- Closes the top of a driverless truck's drive frame and carries its mast, console and a computer. Datum: x from the steering axis toward the forks, y from the centreline, heights from the floor; the top face is at 900 mm.
- Below it: a 20 mm bulkhead at x 64 to 84, and two 10 mm ribs at y ±220, x -135 to -105. Cheeks stand beside it, inner faces at y ±335, from about x -20 to 82.
- Two mast feet on top at x -67, y ±260, each with three M10 threads at (-116, 0), (-20, ±24) from y ±260. Cables rise into the tubes.
- Computer: four M5 at x -210 and -114, y ±123. Cable clamp underneath: two M6 at x -56 and -32, y -165.
- Console: two 8 mm steel brackets, welded on top at y ±194 to ±202, x -145 to 60.
- Hood: two M6 screws from the front at y ±288; its inner face there is at about x -146. The inner face of its side skin is at y ±324 or more.
- About eleven leads pass between the frame below and the computer and console above.
- Mast and head weigh 25 kg; a hard stop gives about 100 N m.
- 150 a year.

Everything here meets the top, the underside or an edge of one flat plate, so I laser-cut a single S355 plate and drill it; it needs no bends. It is welded to the bulkhead, ribs and cheeks, and the console's brackets are welded on top of it.

The hood's screws settle the thickness. They enter the plate's front edge, and 20 mm leaves 7 mm of steel above and below an M6 thread. The mast's 100 N m is small for such a plate.

A window of 135 x 280 mm with 20 mm corners lets the console's leads through, between the computer and the bulkhead. Under each mast tube a 46 mm hole passes the cables that run up inside. The foot screws come from below through 11 mm holes, into the threads in the mast's feet.

The outline is 670 mm wide between the cheeks. Ahead of x 0 it steps in to 636 mm, which leaves 6 mm or more to the hood's skin on each side. Two short front edges stand square to the hood's screws and give its pockets a flat seat.

CAD program (FreeCAD, mm):

```python
"""Top plate."""

import math
import FreeCAD as App
import Part
from FreeCAD import Vector

Z = Vector(0, 0, 1)
SIDES = (1, -1)
BODY_Y = 360
BACK_X = 84
CLEARANCE = {3: 3.4, 4: 4.5, 5: 5.5, 6: 6.6, 8: 9, 10: 11, 12: 13.5}
CHEEK_T = 25
INNER_Y = BODY_Y - CHEEK_T
TOP_Z, TOP_T = 900, 20
TOP_UNDER = TOP_Z - TOP_T
TOP_WINDOW = (-95, 40, 140)
HOOD_WALL = 4
HOOD_SHOULDER_Y = 326
HOOD_ROWS = [(776, -262, 190, -159, 207, -150, 35), (930, -273, 202, -159, 204, -150, 35)]
HOOD_TOP_SCREW_Y = 288
HOOD_POCKET_DEPTH = 3
MAST_LEAN, MAST_X, MAST_FOOT_Y, FOOT_T = 12.7, 92, 260, 15
MAST_ELBOW = (186, 1615)
VISION_SIZE, VISION_X = (260, 120, 52), -162  # it lies on the top plate, under the panel
CLAMP_AT = (-44, -165)


def sin(degrees):
    return math.sin(math.radians(degrees))


def tan(degrees):
    return math.tan(math.radians(degrees))


def grid(length, width):
    return [(u * length / 2, v * width / 2) for u in SIDES for v in SIDES]


def both_halves(half):
    """A half outline and its mirror image in y."""
    return half + [(p[0], -p[1], *p[2:]) for p in half[::-1]]


def outline(corners, z):
    """A face at height z through corners (x, y) or (x, y, radius)."""
    points = [Vector(c[0], c[1], z) for c in corners]
    rounds = []
    for k, (p, c) in enumerate(zip(points, corners)):
        if len(c) > 2:
            r = c[2]
            back = (points[k - 1] - p).normalize()
            on = (points[(k + 1) % len(points)] - p).normalize()
            half = math.degrees(back.getAngle(on)) / 2
            middle = (back + on).normalize()
            rounds.append((p + back * (r / tan(half)), p + middle * (r / sin(half) - r), p + on * (r / tan(half))))
        else:
            rounds.append((p,))
    edges = []
    for k, corner in enumerate(rounds):
        if len(corner) == 3:
            edges.append(Part.Arc(*corner).toShape())
        edges.append(Part.LineSegment(corner[-1], rounds[(k + 1) % len(rounds)][0]).toShape())
    return Part.Face(Part.Wire(edges))


def holes(places, diameter):
    """Holes through the plate at (x, y)."""
    return [Part.makeCylinder(diameter / 2, TOP_T, Vector(x, y, TOP_UNDER), Z) for x, y in places]


def hood_spot(y, z):
    """The point on the hood's front at (y, z), between step and shoulder, and the direction square to the skin."""
    def skin(height):
        low, high = HOOD_ROWS
        t = (height - low[0]) / (high[0] - low[0])
        step_x, step_y, shoulder_x = [low[k] + (high[k] - low[k]) * t for k in (3, 4, 5)]
        step = Vector(step_x, step_y, height)
        way = (Vector(shoulder_x, HOOD_SHOULDER_Y, height) - step).normalize()
        return step + way * ((y - step.y) / way.y), way
    (point, way), (above, _) = skin(z), skin(z + 1)
    return point, (above - point).cross(way).normalize()


MAST_HOLE_X = MAST_X - (MAST_ELBOW[1] - TOP_Z - FOOT_T / 2) * tan(MAST_LEAN)

spot, out = hood_spot(HOOD_TOP_SCREW_Y, TOP_Z - TOP_T / 2)
screw = spot - out * HOOD_POCKET_DEPTH
HOOD_TOP_SCREWS = [(Vector(screw.x, s * screw.y, screw.z), Vector(-out.x, -s * out.y, -out.z)) for s in SIDES]
FOOT_HOLES = [(-116, 0), (-20, -24), (-20, 24)]
FOOT_SCREWS = [(x, s * MAST_FOOT_Y + y) for s in SIDES for x, y in FOOT_HOLES]
CLAMP_SCREWS = [(CLAMP_AT[0] + s * 12, CLAMP_AT[1]) for s in SIDES]
VISION_SCREWS = [(VISION_X - v, u) for u, v in grid(VISION_SIZE[0] - 14, VISION_SIZE[1] - 24)]

seat = screw - out * HOOD_WALL
edge = [seat + Z.cross(out) * run for run in (36, -14)]
half = [(-225, 170, 20), (edge[0].x, 190, 6), *((p.x, p.y) for p in edge), (-110, 318, 20), (0, 318), (0, INNER_Y), (BACK_X, INNER_Y)]
plate = outline(both_halves(half), TOP_UNDER).extrude(Z * TOP_T)

x0, x1, y1 = TOP_WINDOW
window = outline([(x0, -y1, 20), (x1, -y1, 20), (x1, y1, 20), (x0, y1, 20)], TOP_UNDER).extrude(Z * TOP_T)

cutters = [window]
cutters += holes([(MAST_HOLE_X, s * MAST_FOOT_Y) for s in SIDES], 46)
cutters += holes(FOOT_SCREWS, CLEARANCE[10])
cutters += holes(CLAMP_SCREWS, CLEARANCE[6])
cutters += holes(VISION_SCREWS, 5)
cutters += [Part.makeCylinder(3, HOOD_WALL + 18, point, way) for point, way in HOOD_TOP_SCREWS]

result = plate.cut(cutters)
Part.show(result)
```
